We need the bottom of a dial kitchen scale, the piece that everything else stands on; 100,000 a year. Take the point under the pan's centre on its top face as datum, x to the right and y to the back, with that face 10 mm above the counter. It carries a folded steel housing on flanges at y -44 to -32 and 58 to 68, within 33 mm either side, and an inner frame held from below by M3 screws at x ±46, y 2 and 30. Four rubber feet with 10 x 5 mm necks (10 along x) plug in at x ±49, y -38 and 51, and side covers drop 10 mm wide, 0.6 mm thick tongues in at x ±54.5, y -18 and 34. With 3 kg in the pan the feet carry 45 N together, and rubber stops press on the top face at x ±46, y -19 with about 8 N in all. Kitchens are damp, and it shows.

The joints all lie on one level, so I want a flat deck with a stiff edge. A tray drawn upside down from 1 mm DC01 steel gives both: the sides slope down 8.5 mm and end in a flat rim, 1.5 mm clear of the counter. It is 138 mm square, centred 11 mm behind the datum so that the flat part reaches under both housing flanges.

Drawing wants sloped walls and round corners, so the corners have a 14 mm radius and the bends 3 mm inside. The holes are pierced after the draw, when they can no longer stretch. The deck is flat to about 57 mm either side, which keeps the tongue slots at 54.5 mm off the bend.

The screw holes are 3.8 mm for M3, so the frame can be squared up before it is tightened. The tongue slots are 1.2 mm wide for 0.6 mm sheet. The base is painted after the housing is welded on, which covers the welds.

The part in FreeCAD (millimetres):

```python
"""Base. The origin is the tray's centre, level with the rim's underside; the brief's datum lies at (0, -11, 8.5)."""

import math

import FreeCAD as App
import Part
from FreeCAD import Vector

CLEAR_M3 = 3.4
RELIEF = 1.2
BASE_W = 138
BASE_R = 14
BASE_H = 8.5
BASE_T = 1
BASE_Y = 11
BASE, BASE_RADII = [(0, BASE_H - BASE_T), (4, BASE_H - BASE_T), (9.5, 0), (BASE_R, 0)], [3, 3]
FEET = [(x, y) for x in (-49, 49) for y in (-38, 51)]
FOOT_W = 10
FOOT_NECK = 5
WIDTH = 108
SIDE_T = 0.6
SIDE_GAP = 0.2
TONGUES_Y = (-18, 34)
TONGUE_W = 10
SIDE_X = WIDTH / 2 + SIDE_GAP + SIDE_T
LEDGE_X = 46
FRAME_SCREWS_Y = (2, 30)
FRAME_SCREWS = [(s * LEDGE_X, y) for s in (-1, 1) for y in FRAME_SCREWS_Y]


def dish(line, t, radii):
    """The section of a drawn piece that lies on its lowest face."""
    start, (x1, h1), (x2, h2), end = line
    angle = math.atan2(h1 - h2, x2 - x1)
    slope = math.tan(angle / 2)
    shift = t / 2 * slope
    # the inside of the bend is below at the top corner and above at the bottom one
    top = Vector(x1 - shift - radii[0] * slope, 0, h1 - radii[0])
    bottom = Vector(x2 + shift + radii[1] * slope, 0, h2 + t + radii[1])

    def skin(first, top_r, bottom_r, last):
        """The edges of one side of the sheet, from first to last."""
        rays = [Vector(math.sin(a), 0, math.cos(a)) for a in (0, angle / 2, angle)]
        a = [top + ray * top_r for ray in rays]
        b = [bottom - ray * bottom_r for ray in reversed(rays)]
        return [
            Part.makeLine(first, a[0]),
            Part.Arc(*a).toShape(),
            Part.makeLine(a[2], b[0]),
            Part.Arc(*b).toShape(),
            Part.makeLine(b[2], last),
        ]

    start, end = Vector(start[0], 0, start[1]), Vector(end[0], 0, end[1])
    up = Vector(0, 0, t)
    under = skin(start, radii[0], radii[1] + t, end)
    over = skin(start + up, radii[0] + t, radii[1], end + up)
    edges = under + [Part.makeLine(end, end + up)] + over[::-1] + [Part.makeLine(start + up, start)]
    return Part.Face(Part.Wire(edges))


def tray(section):
    """A section led round the base's four sides and corners."""
    half = BASE_W / 2 - BASE_R
    rim = section.translated(Vector(half, half, 0))
    corner = rim.revolve(Vector(half, half, 0), Vector(0, 0, 1), 90)
    side = rim.extrude(Vector(0, -2 * half, 0))
    quarter = corner.fuse(side)
    part = Part.makeBox(2 * half, 2 * half, BASE_T, Vector(-half, -half, BASE_H - BASE_T))
    quarters = [quarter.rotated(Vector(0, 0, 0), Vector(0, 0, 1), angle) for angle in (0, 90, 180, 270)]
    return part.multiFuse(quarters).removeSplitter()


def foot(x, y):
    """The hole for a foot's neck."""
    block = Part.makeBox(FOOT_W, FOOT_NECK, BASE_H, Vector(x - FOOT_W / 2, y - FOOT_NECK / 2, 0))
    upright = [e for e in block.Edges if abs(e.tangentAt(e.FirstParameter).z) > 0.9]
    return block.makeFillet(BASE_T / 2, upright)


def tongue(x, y):
    """The slot for a side cover's tongue."""
    r, h = RELIEF / 2, TONGUE_W / 2
    a, b = Vector(x + r, y - h, 0), Vector(x + r, y + h, 0)
    c, d = Vector(x - r, y + h, 0), Vector(x - r, y - h, 0)
    outline = Part.Wire(
        [
            Part.makeLine(a, b),
            Part.Arc(b, Vector(x, y + h + r, 0), c).toShape(),
            Part.makeLine(c, d),
            Part.Arc(d, Vector(x, y - h - r, 0), a).toShape(),
        ]
    )
    return Part.Face(outline).extrude(Vector(0, 0, BASE_H))


# holes for feet, screws and side covers
feet = [foot(x, y - BASE_Y) for x, y in FEET]
screws = [Part.makeCylinder(CLEAR_M3 / 2 + 0.2, BASE_H, Vector(x, y - BASE_Y, 0)) for x, y in FRAME_SCREWS]
tongues = [tongue(s * (SIDE_X - SIDE_T / 2), y - BASE_Y) for s in (-1, 1) for y in TONGUES_Y]

result = tray(dish(BASE, BASE_T, BASE_RADII)).cut(feet + screws + tongues)
Part.show(result)
```
